Design the control-side coil of a 1:1 pulse transformer that fires a thyristor. The datum is the coil's middle on the core axis, with Y along the axis and Z up.

- Former: a tube 3.65 × 5.8 mm with 0.8 corners. The section is 1.75 mm long between flanges 6 × 8.1.
- Core: centre leg 1.85 × 4 mm, outer legs 3.2 mm either side of the axis. Keep the peak below 0.35 T, including 0.03 T of remanence.
- Duty: 4 V and 0.39 A for 20 µs, every 400 µs.
- The mains-side coil lies behind a 0.8 mm flange, up to 400 V away. The test is 2.5 kV.
- Ends: two 0.6 mm pins at X ±2.5, Y 2.225. The free length of pin is from Z −4.8 (the board) to −4.05 (a plastic rail).
- 20,000 a year.

Flux sets the turns. With 40 turns on 7.4 mm², the swing is 4 × 20 µs / (40 × 7.4 mm²) = 0.27 T, and remanence brings the peak to 0.30 T.

The flange alone can't be relied on for 2.5 kV, as the path over its rim is only 1.4 mm. So the wire itself is fully insulated: 0.125 mm copper, 0.19 over its coat. Nine turns take 1.71 of the 1.75 mm, and five nested layers build 0.85 mm. That leaves 0.5 mm to the core's outer legs and 0.3 below the flange rims. The pulse averages 0.39 × √0.05 = 0.09 A rms, or 7 A/mm², which is acceptable in so short a coil.

It is wound on a spindle, directly on the former. Both ends drop from the underside, pass below the rail and take two turns round their pins. Each wrap is 0.4 mm high, so it clears both the board and the rail.

The model, in CadQuery:

```python
"""Primary winding. A coil and its two ends, which pass under the rail and are wrapped round their pins."""

import math

import cadquery as cq

AXIS_Z = 4.8
CORE_H = 4
WINDOW_L = 3.05
LEG_W = 1.85
PLAY = 0.1  # round the core in the bobbin
WALL = 0.8  # thinnest wall that the bobbin's plastic fills
BORE_W, BORE_H = LEG_W + 2 * PLAY, CORE_H + 2 * PLAY
TUBE_W, TUBE_H, TUBE_R = BORE_W + 2 * WALL, BORE_H + 2 * WALL, 0.8
BOBBIN_L = 2 * (WINDOW_L - PLAY)
FLANGE_PITCH = (BOBBIN_L - WALL) / 2
PRIMARY_DX, PIN_DY = 5, 7
SECONDARY_DX = 2.5  # between the two wire ends where they leave the coil
PIN_D = 0.6
LAYER_TURNS = 9
WIRE_D = 0.19
COIL_Y, COIL_L, COIL_BUILD = FLANGE_PITCH / 2, FLANGE_PITCH - WALL, 0.85  # five nested layers
TURN_SLOPE = 12  # each turn shows as a low ridge
WRAP_Z, WRAP_D, WRAP_H, WRAP_PLAY = 0.35, 1, 0.4, 0.02  # two turns round the pin
pin_dx = PRIMARY_DX

# one turn of each layer
turn_profile = (
    cq.Sketch()
    .rect(TUBE_W + 2 * COIL_BUILD, TUBE_H + 2 * COIL_BUILD)
    .vertices()
    .fillet(TUBE_R + COIL_BUILD)
)
turn = (
    cq.Workplane("XZ")
    .placeSketch(turn_profile)
    .extrude(COIL_L / LAYER_TURNS / 2, taper=TURN_SLOPE)
    .mirror("XZ", union=True)
)

start, wrap = (SECONDARY_DX / 2, 0, -TUBE_H / 2), (pin_dx / 2, PIN_DY / 2 - COIL_Y, WRAP_Z - AXIS_Z)
dx, dy, dz = (w - s for s, w in zip(start, wrap))
bend = 2 * WIRE_D
path = (
    cq.Workplane(cq.Plane(origin=start, xDir=(dx, dy, 0), normal=(dy, -dx, 0)))
    .moveTo(0, 0)
    .lineTo(0, dz + bend)
    .tangentArcPoint((bend, -bend))
    .lineTo(math.hypot(dx, dy), dz)
)
wire_end = (
    cq.Workplane("XY", origin=start)
    .circle(WIRE_D / 2)
    .sweep(path)
    .union(cq.Workplane("XY", origin=wrap).cylinder(WRAP_H, WRAP_D / 2))
    .cut(cq.Workplane("XY", origin=wrap).cylinder(WRAP_H, (PIN_D + WRAP_PLAY) / 2))
)

tube_profile = cq.Sketch().rect(TUBE_W, TUBE_H).vertices().fillet(TUBE_R)
tube = cq.Workplane("XZ").placeSketch(tube_profile).extrude(COIL_L, both=True)
winding = (
    cq.Workplane("XY")
    .rarray(1, COIL_L / LAYER_TURNS, 1, LAYER_TURNS)
    .eachpoint(lambda loc: turn.val().moved(loc))
    .combine()
    .cut(tube)
    .union(wire_end)
    .union(wire_end.mirror("YZ"))
)

result = winding
```
